Seven M4 screws per wafer chuck pass up through a metal plate that they must never touch: up to 500 V may stand between them. This piece insulates one screw from the plate and takes its clamping force. That makes 1,050 a year.

The plate is 6.5 mm thick with a 6 mm hole. On its upper side lies an insulating spacer, also with a 6 mm hole, either 1 or 1.5 mm thick. On the lower side the screw's head presses through a 9 mm washer with about 600 N. Washers and head together stand 3.9 mm high.

An earthed plate lies 8 mm below at the closest setting, and at least 2 mm of air must remain to it. Leakage has to stay very low, at 15 to 30 °C.

Leakage and steady pressure together point to PEEK, which insulates well and creeps little. The bush is turned from rod.

A sleeve lines the hole and a flange carries the washer. The sleeve is 5.9 mm outside and 4.2 mm inside, which fits hole and screw. It is 7.3 mm long: through the 6.5 mm plate and 0.8 mm into the spacer, so no straight gap is left between screw and plate. It still stops short of the far side of the thinner spacer.

The flange is 10 mm wide and 1.5 mm thick. Its bearing ring on the plate is π/4 x (10² − 6²) = 50 mm², so 600 N presses with 12 MPa. From the washer's edge round the rim to the plate, the surface path is 0.5 + 1.5 = 2 mm. Below the screw's head 8 − 1.5 − 3.9 = 2.6 mm of air remain.

The model, in FreeCAD:

```python
"""Shield bush. Lines its hole in the plate from end to end, and reaches into the spacer beyond.
Drawn upside down: the flange, which lies under the plate, is on top here, and z = 0 is its face against the plate."""

import FreeCAD as App
import Part
from FreeCAD import Vector

PLATE_T = 6.5
BUSH_BORE = 4.2
BUSH_D = 6
BUSH_FLANGE_D = 10
INSULATOR_T = 1.5
BUSH_PLAY = 0.1
SHIELD_BUSH_L = PLATE_T + 0.8
Z = Vector(0, 0, 1)
ORIGIN = Vector(0, 0, 0)

bore = BUSH_BORE
d = BUSH_D
length = SHIELD_BUSH_L
flange_d = BUSH_FLANGE_D

flange = Part.makeCylinder(flange_d / 2, INSULATOR_T, ORIGIN, Z)
sleeve = Part.makeCylinder((d - BUSH_PLAY) / 2, length, ORIGIN, -Z)
hole = Part.makeCylinder(bore / 2, length + INSULATOR_T, Vector(0, 0, -length), Z)
bush = flange.fuse(sleeve).cut(hole).removeSplitter()

result = bush
Part.show(result)
```
